This cover, 30,000 a year, closes a pool cleaner's sealed box against 0.5 bar from outside (mm; x rearward from mid-wheelbase, y from the centre plane, z from the tread). The box's rim, z 167, surrounds an opening x -104 to 15, y ±112, with a 14 wide flange, a gasket 3.6 outside the opening and 3.5 screws at x -114/25, y 0/±50/±100 and x -98/-45/8, y ±122. On top go a pump mount at x -13 (46 spigot, 68 flange at z 171, screws at ±45°/±135°, 61 circle, 50 x 2 O-ring); its duct at z 186, ears at radius 46, 30° either side of ±y, clear of a slack lead; M12 fittings at x/y -26/86 and -1/-86; M3 water electrodes at -26/-86 and -26/-62; and a 5.1 light guide at -95/-24, with a 5 x 2 O-ring and a 2.9 screw at -95/-36; a disc with the knob's magnet, 38 across, turns 1 above the cover at x -74, y 0; below hangs a circuit board at x -71.5, z 160, holes 50 x 124 apart.

At 0.5 bar the opening alone carries 0.05 x 119 x 224 = 1,330 N, so stiffness rules. I mould the cover in glass-filled PP, which takes up hardly any water, as a 3 mm plate with ribs on top. The two beside the pump, at y ±52, are 9.5 mm high; the other four are 6.5 mm, and one of 6 mm crosses them. The underside stays flat for the gasket, and a 3 mm lip finds the opening.

The pump's seat has a groove 1.5 mm deep, which squeezes the O-ring by a quarter. Its screws enter blind bosses, so they can't leak.

The electrodes stand on towers up to z 180, just above the highest rib, one each side of a rib. Slots in the rim drain every field between the ribs, so that no puddle joins them.

Posts carry duct and board. Five pins of 3.5 mm, on a 38 mm radius under the duct, keep the slack lead away from the propeller.

The part in CadQuery (millimetres):

```python
"""Box cover."""

import math
import cadquery as cq

DRAFT = 1  # degrees, on ribs and the gaps in the rim
FINE_DRAFT = 0.6  # on posts and bores
PILOT = {2.9: 2.3, 3.5: 2.7, 4.2: 3.3}  # cored holes for thread-forming screws
CLEAR = {2.9: 3.2, 3: 3.4, 3.5: 3.9, 4: 4.4, 4.2: 4.6}
BOSS = {2.9: 6.5, 3.5: 7.5, 4.2: 8.5}
PUMP_X = -13
LAMP = (-95, -24)
BOX_WALL = 3
BOX_X = (-104, 15)
BOX_Y = 112
BOX_Z = 167
FLANGE_W = 14
BOX_SCREWS = [(x, y) for x in (BOX_X[0] - 10, BOX_X[1] + 10) for y in (-100, -50, 0, 50, 100)] + [(x, s * (BOX_Y + 10)) for x in (-98, -45, 8) for s in (-1, 1)]
DECK_OF_BOX = BOX_Z + BOX_WALL
MOUNT_D = 68
MOUNT_SEAT = 4
MOUNT_PCD = 61
MOUNT_RING = (50, 2)
PUMP_D = 46
DUCT_Z = (186, 241)
DUCT_EAR = 46
DUCT_EARS = [(PUMP_X + DUCT_EAR * math.cos(math.radians(a)), DUCT_EAR * math.sin(math.radians(a))) for a in (60, 120, 240, 300)]
GUARD_PIN_D, GUARD_R, GUARD_ANGLES = 3.5, 38, (90, 150, 180, 210, 270)  # pins under the duct's bell, which keep the charging lead out of the propeller
BOARD_X = -71.5
BOARD_Z = 160
BOARD_HOLES = [(x, y) for x in (-25, 25) for y in (-62, 62)]
BOX_SOCKET, RELIEF_VALVE = (-26, 86), (-1, -86)
ELECTRODES, ELECTRODE_Z = [(-26, -86), (-26, -62)], 180  # on towers above all ribs, one each side of a rib, so that no puddle or film joins them
COVER_RIBS = [(side * y, high) for side in (-1, 1) for y, high in ((52, 9.5), (72, 6.5), (101, 6.5))]  # the two beside the pump carry the wide middle field
COVER_DRAINS = (-108, -86, -62, 0, 62, 86, 108)
GUIDE_SCREW = (LAMP[0], LAMP[1] - 12)


def lean(height, draft=DRAFT):
    return abs(height) * math.tan(math.radians(draft))


def polar(r, degrees, about=(0, 0)):
    return (about[0] + r * math.cos(math.radians(degrees)), about[1] + r * math.sin(math.radians(degrees)))


def oblong(x0, x1, y0, y1, z, r=0, inset=0):
    center = ((x0 + x1) / 2, (y0 + y1) / 2, z)
    outline = cq.Workplane("XY", origin=center).rect(x1 - x0 - 2 * inset, y1 - y0 - 2 * inset).val()
    return outline.fillet2D(r - inset, outline.Vertices()) if r else outline


def between(first, second):
    """The ruled solid between two outlines."""
    return cq.Workplane(obj=cq.Solid.makeLoft([first, second], True))


def slab(x0, x1, y0, y1, z0, z1, draft=DRAFT):
    """A drafted block that has its sizes at z0 and narrows toward z1."""
    return between(oblong(x0, x1, y0, y1, z0), oblong(x0, x1, y0, y1, z1, inset=lean(z1 - z0, draft)))


def posts(spots, z0, z1, d, draft=FINE_DRAFT):
    """Round posts, d across at z1 and thicker toward z0."""
    height, up = abs(z1 - z0), cq.Vector(0, 0, math.copysign(1, z1 - z0))
    solids = []
    for x, y in spots:
        root = cq.Vector(x, y, z0)
        if draft:
            solids.append(cq.Solid.makeCone(d / 2 + lean(height, draft), d / 2, height, root, up))
        else:
            solids.append(cq.Solid.makeCylinder(d / 2, height, root, up))
    return cq.Workplane("XY").newObject(solids)


def holes(spots, z0, z1, d, draft=0, lead=0):
    """Cutters for cored holes that open at z0, with a lead-in there."""
    cutters = posts(spots, z0, z1, d, draft)
    if lead:
        cutters = cutters.add(posts(spots, z0, z0 + math.copysign(lead + 0.1, z1 - z0), d + 2 * lean(z1 - z0, draft) - 0.2, 45))
    return cutters


def pilots(spots, z0, z1, screw):
    """Cutters for drafted holes for thread-forming screws, open at z0."""
    return holes(spots, z0, z1, PILOT[screw] + 0.1 - 2 * lean(z1 - z0, FINE_DRAFT), FINE_DRAFT, 0.4)


def box_plan(grow, z):
    return oblong(*BOX_X, -BOX_Y, BOX_Y, z, 8, -grow)


MOUNT_SCREWS = [polar(MOUNT_PCD / 2, a, (PUMP_X, 0)) for a in (45, 135, 225, 315)]
MOUNT_Z, MOUNT_RING_R = BOX_Z + MOUNT_SEAT, sum(MOUNT_RING) / 2
BOARD_SCREWS = [(BOARD_X + x, y) for x, y in BOARD_HOLES]

top, pump = DECK_OF_BOX, [(PUMP_X, 0)]

cover = between(box_plan(FLANGE_W, BOX_Z), box_plan(FLANGE_W - 0.1, top))

# lip that finds the box
lip = between(box_plan(-0.3, BOX_Z), box_plan(-0.6, BOX_Z - 3)).cut(
    between(box_plan(-2.2, BOX_Z), box_plan(-2.1, BOX_Z - 3))
)
rim = between(box_plan(4.6, top), box_plan(4.4, top + 7)).cut(
    between(box_plan(2.4, top), box_plan(2.6, top + 7))
)
cover = cover.union(lip).union(rim)

for y in COVER_DRAINS:  # every cell between the ribs drains through the rim
    cover = cover.cut(slab(BOX_X[0] - 6, BOX_X[1] + 6, y - 1.5, y + 1.5, top, top + 8, draft=-DRAFT))
cover = cover.cut(holes(pump, top + 8, top, MOUNT_D + 2, DRAFT))

for y, high in COVER_RIBS:  # ribs against the water's pressure
    cover = cover.union(slab(BOX_X[0] - 3.5, BOX_X[1] + 3.5, y - 1.1, y + 1.1, top, top + high))
cover = cover.union(slab(-51, -48.8, -BOX_Y - 3.5, BOX_Y + 3.5, top, top + 6))

# seat of the pump's mount, with the groove of its O-ring and blind bosses for its screws
groove = (
    cq.Workplane("XZ", origin=(PUMP_X, 0, 0))
    .polyline([(MOUNT_RING_R + r, MOUNT_Z + z) for r, z in ((-1.4, 0), (-1.3, -1.5), (1.3, -1.5), (1.4, 0))])
    .close()
    .revolve(360, (0, 0, 0), (0, 1, 0))
)
cover = (
    cover.union(posts(pump, top, MOUNT_Z, MOUNT_D))
    .cut(holes(pump, MOUNT_Z, BOX_Z, PUMP_D + 0.2, FINE_DRAFT, 0.3))
    .cut(groove)
    .union(posts(MOUNT_SCREWS, BOX_Z, MOUNT_Z - 9.5, BOSS[2.9]))
    .cut(pilots(MOUNT_SCREWS, MOUNT_Z, MOUNT_Z - 7.5, 2.9))
)

cover = (
    cover.cut(holes(BOX_SCREWS, top, BOX_Z, CLEAR[3.5]))
    .union(posts(DUCT_EARS, top, DUCT_Z[0], BOSS[2.9]))
    .cut(pilots(DUCT_EARS, DUCT_Z[0], top, 2.9))
    .union(posts([polar(GUARD_R, a, pump[0]) for a in GUARD_ANGLES], top, DUCT_Z[0] - 0.5, GUARD_PIN_D))
    .union(posts(BOARD_SCREWS, BOX_Z, BOARD_Z, BOSS[2.9]))
    .cut(pilots(BOARD_SCREWS, BOARD_Z, BOX_Z + 1.4, 2.9))
)

cover = (
    cover.union(posts([LAMP], top, top + 7, 12))
    .cut(holes([LAMP], top + 7, top + 3.3, 8.2, lead=0.3))  # seat of the light guide's O-ring
    .cut(holes([LAMP], top + 3.3, BOX_Z, 5.4))
    .union(posts([GUIDE_SCREW], top, top + 7, BOSS[2.9]))
    .cut(pilots([GUIDE_SCREW], top + 7, top - 1.2, 2.9))
)

cover = (
    cover.cut(holes([BOX_SOCKET, RELIEF_VALVE], top, BOX_Z, 12.2))
    .union(posts(ELECTRODES, top, ELECTRODE_Z, 8.5))
    .cut(holes(ELECTRODES, BOX_Z, ELECTRODE_Z, CLEAR[3] - 0.2, FINE_DRAFT))
)

result = cover
```
